Design the insulator that holds an energy meter's ten supply terminals and closes the case behind them. Millimetres from centreline (x), foot (y), wall (z).

- Terminals: brass, 8 wide, y 12–41, z 6–18, at x −48,−38,−28,−16,−6,4,16,26,36,48. Wire bores 5, at z 10. Two M4 clamp screws each, heads 8; tops reach about z 25.7 on 6 mm² wire.
- Housing: floor z 2.5, sides x ±66.2 there, ±67 at z 50. Side grooves outside x ±63.5 are 3.5 wide from y 37.6, opening 0.5° per face.
- Cover: closes at z 50 on a 2 x 2.5 sponge, y 39.6–41.6; its tongue, y 39.8–41, reaches 0.8 below z 50 and squeezes it.
- Port board with connector: 41.6 wide about x 10, z 33–44.6, passes into the case. Its eight solder pins, at pitch 5, reach down to z 31.1.
- Port seal: adhesive foam 1.5 thick on the bulkhead's back, x −15 to 35, z 27–46, slit to grip the port board.
- Cap: barbs 5 wide at y 21, top z 15.9, reaching in to x ±54.3.
- Wall screws: (±60.5,11), heads 10.

At 380 V, terminals need 5.5 clearance and 6.3 creepage. Case IP51. Yearly need: 50,000.

The wall screws' heads leave 111 mm between them, so the terminal section is 110 mm wide. At 10 mm pitch that allows walls of only 1.7 mm between channels, thinning to 1.3 mm at the top. Glass-filled PBT V0 keeps them stiff while the clamp screws are tightened. Injection moulding with front and rear slides forms the wire entries and the bulkhead.

The channel walls rise to z 28. From one screw head's top over the wall to the next is about 3 + 1.3 + 3 = 7.3 mm, against 6.3 required. Behind the bulkhead only 2 mm separates neighbouring bars, so fins 4 mm long lengthen the path there.

Each bar is pressed 0.08 mm tight into its bulkhead window, which closes the case there without a separate seal. The port board's window, 42.2 x 12 mm, stays open round the board, so IP51 depends on the foam seal stuck behind it. The bulkhead's top edge carries the sponge's groove across the bay.

Wedges at both ends fill the housing's grooves with 0.05 mm clearance per face. In front, funnels narrow from 7.2 to 5.5 mm and lead each wire into its bore.

CAD program (CadQuery, mm):

```python
"""Terminal block."""

import math
import cadquery as cq

SIDES = (-1, 1)
WALL = 2.5
DRAFT = 1
RIB_DRAFT = 0.5
RIM, FLANGE, LEDGE = 50, 4, 1.8  # joint of base and cover; the base's flange, and its overhang
SEAM = 38.5
SHOULDER = 57.5
GROOVE = (1.1, 3.1)
GROOVE_H = 2.5
BAY = 67
POLE_PITCH, PHASES, NEUTRAL = 10, [-38 + 32 * k for k in range(3)], 48
POLES = [x + k * POLE_PITCH for x in PHASES for k in (-1, 0, 1)] + [NEUTRAL]
TERMINAL_W, TERMINAL_L, TERMINAL_H, TERMINAL_Y, TERMINAL_Z = 8, 29, 12, 12, 6
BORE_D = 5
BORE_H = 4
ENTRY_D = 7.2
COLLAR_D = 10.6
COLLAR_Y = 8
BLOCK_HALF = 55
BLOCK_FOOT = TERMINAL_Y - 2.1
BLOCK_TOP = 28
BULKHEAD = SEAM - 0.8
CLIP_Y = 21
CLIP_Z = 16
FIN_L, FIN_TOP = 4, 22  # barriers between the terminals' tails
TAIL_Y = TERMINAL_Y + TERMINAL_L
PCB_T = 1.6
PORT_Z = 33
STRIP_AT, STRIP = (10, 35), (40.6, 7.8, 10)
STRIP_LEGS = [((k - 3.5) * 5, 0) for k in range(8)]


def lean(height, draft):
    """How far a drafted face moves over its height."""
    return height * math.tan(math.radians(draft))


def block_entries():
    """Funnels that take a wire's insulation and lead its core into the bore."""
    throat = BORE_D / 2 + 0.25
    funnel = (
        cq.Workplane("XY")
        .polyline([(0, 0), (ENTRY_D / 2 + 0.2, 0), (ENTRY_D / 2, TERMINAL_Y - 2.5), (throat, TERMINAL_Y - 0.6), (throat, TERMINAL_Y), (0, TERMINAL_Y)])
        .close()
        .revolve(360, (0, 0, 0), (0, 1, 0))
        .val()
    )
    funnels = (
        cq.Workplane("XY")
        .pushPoints([(x, 0, TERMINAL_Z + BORE_H) for x in POLES])
        .eachpoint(lambda loc: funnel.moved(loc))
    )
    clips = (
        cq.Workplane("ZX")
        .pushPoints([(CLIP_Z - 1.7, s * (BLOCK_HALF + 0.9)) for s in SIDES])
        .rect(4.2, 4.2)
        .extrude(CLIP_Y + 4, taper=RIB_DRAFT)
    )
    return funnels.union(clips)


def block_passages():
    """Windows that the terminals plug, pressed in 0.08 tight, and one for the port board with its strip."""
    plane = cq.Workplane("XZ", origin=(0, SEAM - 1, 0))
    depth = -WALL - 1
    windows = (
        plane.pushPoints([(x, TERMINAL_Z + TERMINAL_H / 2) for x in POLES])
        .rect(TERMINAL_W - 0.08, TERMINAL_H - 0.08)
        .extrude(depth)
    )
    port_h = PCB_T + STRIP[2] + 0.4
    port = (
        plane.center(STRIP_AT[0], PORT_Z + port_h / 2)
        .rect(STRIP[0] + 1.6, port_h)
        .extrude(depth)
    )
    legs = (
        plane.center(STRIP_AT[0], PORT_Z)
        .pushPoints(STRIP_LEGS)
        .rect(2, 4.6)
        .extrude(depth)
    )
    return windows.union(port.union(legs))


def block_channels():
    width, y0, y1 = TERMINAL_W + 0.3, TERMINAL_Y - 0.1, BULKHEAD - 0.1
    height = BLOCK_TOP - TERMINAL_Z
    flare = 2 * lean(height, RIB_DRAFT)
    channel = (
        cq.Workplane("XY", origin=(0, (y0 + y1) / 2, TERMINAL_Z))
        .rect(width, y1 - y0)
        .workplane(offset=height)
        .rect(width + flare, y1 - y0 + flare)
        .loft(ruled=True)
        .val()
    )
    return (
        cq.Workplane("XY")
        .pushPoints([(x, 0) for x in POLES])
        .eachpoint(lambda loc: channel.moved(loc))
    )


# Bulkhead, which closes the case and carries on the gasket's groove
back = SEAM + WALL
block = (
    cq.Workplane("YZ")
    .polyline([
        (BULKHEAD, WALL),
        (back, WALL),
        (back, RIM - FLANGE),
        (back + LEDGE, RIM - FLANGE),
        (back + LEDGE, RIM),
        (SEAM + GROOVE[1], RIM),
        (SEAM + GROOVE[1], RIM - GROOVE_H),
        (SEAM + GROOVE[0], RIM - GROOVE_H),
        (SEAM + GROOVE[0], RIM),
        (BULKHEAD + lean(RIM - WALL, RIB_DRAFT), RIM),
    ])
    .close()
    .extrude(BAY, both=True)
)
end = BAY - 0.15
foot = end - lean(RIM - WALL, DRAFT)
block = block.intersect(
    cq.Workplane("XZ")
    .polyline([(-foot, WALL), (foot, WALL), (end, RIM), (-end, RIM)])
    .close()
    .extrude(-SHOULDER)
)

block = block.union(
    cq.Workplane("XY", origin=(0, (BLOCK_FOOT + SEAM + 1) / 2, WALL))
    .rect(2 * BLOCK_HALF, SEAM + 1 - BLOCK_FOOT)
    .extrude(BLOCK_TOP - WALL, taper=RIB_DRAFT)
)
pockets = (
    cq.Sketch()
    .rarray(27, 1, 4, 1)
    .rect(25, SEAM - BLOCK_FOOT - 4)
    .reset()
    .vertices()
    .fillet(1)
)
block = block.cut(
    cq.Workplane("XY", origin=(0, (BLOCK_FOOT + SEAM) / 2, WALL))
    .placeSketch(pockets)
    .extrude(TERMINAL_Z - 2 - WALL, taper=DRAFT)
)

for s in SIDES:  # wedges, which fill the base's grooves all the way up
    top = RIM - FLANGE
    spread = lean(top - WALL, RIB_DRAFT)
    block = block.union(
        cq.Workplane("YZ", origin=(s * (BAY - 1), 0, 0))
        .polyline([(BULKHEAD - 0.05, WALL), (TAIL_Y + 0.05, WALL), (TAIL_Y + 0.05 + spread, top), (BULKHEAD - 0.05 - spread, top)])
        .close()
        .extrude(-s * 3.5)
    )

for x in POLES:
    block = block.union(
        cq.Workplane("XZ", origin=(x, BLOCK_FOOT + 1, TERMINAL_Z + BORE_H))
        .circle(COLLAR_D / 2)
        .extrude(BLOCK_FOOT + 1 - COLLAR_Y, taper=DRAFT)
    )

block = block.union(
    cq.Workplane("ZX", origin=(0, TAIL_Y, 0))
    .pushPoints([((WALL + 0.5 + FIN_TOP) / 2, (a + b) / 2) for a, b in zip(POLES, POLES[1:])])
    .rect(FIN_TOP - WALL - 0.5, 1.6)
    .extrude(FIN_L, taper=DRAFT)
)

for room in (block_channels(), block_entries(), block_passages()):
    block = block.cut(room)

result = block
```
